Please design the magnetic core of the rotor for a 370 W induction motor: four poles, 60 Hz, 1,740 rpm nominal. It turns inside a stator 110 mm long with a 56 mm bore and 24 slots, whose mouths are 2 mm wide.

The core sits on a solid steel shaft with a 20.04 mm seat and comes to rest against a 22 mm collar. An aluminium cage is cast straight into it: bars through the core, joined by a ring on each end face. The core therefore has to hold the molten metal and give the die something to close on.

Rated torque is 2.03 N m, and a jammed belt can draw about 8 N m. The belt runs both ways and starts under load, so the torque should be even at every position. The motor runs in oil above 100 °C. Annual need is 1,000.

Solid iron would carry eddy currents and heat up, so the core is a stack of 220 sheets of M400-50A, each 0.5 mm thick, stamped and interlocked. Its 110 mm match the stator.

The outside is ground to 55.4 mm, true to the bore. That leaves a gap of 0.3 mm, short enough to keep the magnetising current down.

There are 22 pear-shaped slots for the cage. They narrow toward the shaft, so the teeth between them stay 3.2 mm wide along their straight sides. Each slot is closed outside by a 0.75 mm bridge: it keeps the molten aluminium in, and it is wider than the sheet is thick, so it can be punched. From end to end the slots turn by 15 degrees, one stator slot, so a bar passes a slot mouth gradually and the torque is smoother.

The 20 mm bore is pressed on with 0.04 mm. At a friction of 0.15, each MPa of pressure there holds 10 N m, already more than a jam needs.

The model, in build123d:

```python
"""Rotor core."""

from math import cos, radians, sin
from build123d import *

EDGE = 0.5
STATOR_BORE = 56
STACK_L = 110
AIR_GAP = 0.3
SLOTS = 24
SLOT_FLANK = 8.2
BARS = 22
SKEW = 15
BAR_CIRCLE_R = 25
BAR_R = 1.95
BAR_FLANK = 9
CORE_BORE = 20


def polar(r, angle):
    return r * cos(radians(angle)), r * sin(radians(angle))


ROTOR_D = STATOR_BORE - 2 * AIR_GAP


def outline(z, *steps, inside=False):
    """A turned outline as (radius, z) points: steps of (diameter, end[, chamfer]) from z on, with each standing edge chamfered."""
    out, beyond = (-1, 1000) if inside else (1, 0)
    sizes, points = [beyond, *(step[0] for step in steps), beyond], []
    for before, after, (d, end, *edge) in zip(sizes, sizes[2:], steps):
        edge, = edge or [EDGE]
        first, last = (min(edge, max(out * (d - other) / 2, 0)) for other in (before, after))
        points += [(d / 2 - out * first, z), (d / 2, z + edge * (first > 0)), (d / 2, end - edge * (last > 0)), (d / 2 - out * last, end)]
        z = end
    return list(dict.fromkeys((round(r, 4), round(z, 4)) for r, z in points))


def turned(outside, inside=None, mode=Mode.ADD):
    """Revolves the section between two outlines, or between one and the axis."""
    with BuildSketch(Plane.XZ) as section:
        Polygon(*outside, *reversed(inside or [(0, outside[0][1]), (0, outside[-1][1])]), align=None)
    revolve(section.sketch, Axis.Z, mode=mode)


def ring(bore, d, z, length, mode=Mode.ADD):
    turned(outline(z, (d, z + length, 0)), outline(z, (bore, z + length, 0)), mode)


def twisted(face, z, length, angle):
    """A face drawn along z and turned as it goes; it stands unturned half way."""
    return Solid.extrude_linear_with_rotation(Pos(0, 0, z) * Rot(0, 0, -angle / 2) * face, (0, 0, z), (0, 0, length), angle)


def slot_face(r, length=SLOT_FLANK, count=SLOTS):
    """A pear-shaped slot between parallel teeth, about the middle of its round end; it narrows toward -x."""
    lean = 180 / count
    x, y = polar(r, 90 + lean)
    dx, dy = polar(length, 180 + lean)
    with BuildSketch() as slot:
        with BuildLine():
            ThreePointArc((x, -y), (r, 0), (x, y))
            Polyline((x, y), (x + dx, y + dy), (x + dx, -y - dy), (x, -y))
        make_face()
    return slot.sketch


def rotor_bars(mode):
    bar = twisted(Pos(BAR_CIRCLE_R, 0) * slot_face(BAR_R, BAR_FLANK, BARS).face(), -STACK_L / 2 - EDGE, STACK_L + 2 * EDGE, SKEW)
    with PolarLocations(0, BARS):
        add(bar, mode=mode)


stock = 0

with BuildPart() as core:
    ring(CORE_BORE - stock, ROTOR_D + stock, -STACK_L / 2, STACK_L)
    rotor_bars(Mode.SUBTRACT)

result = core.part
```
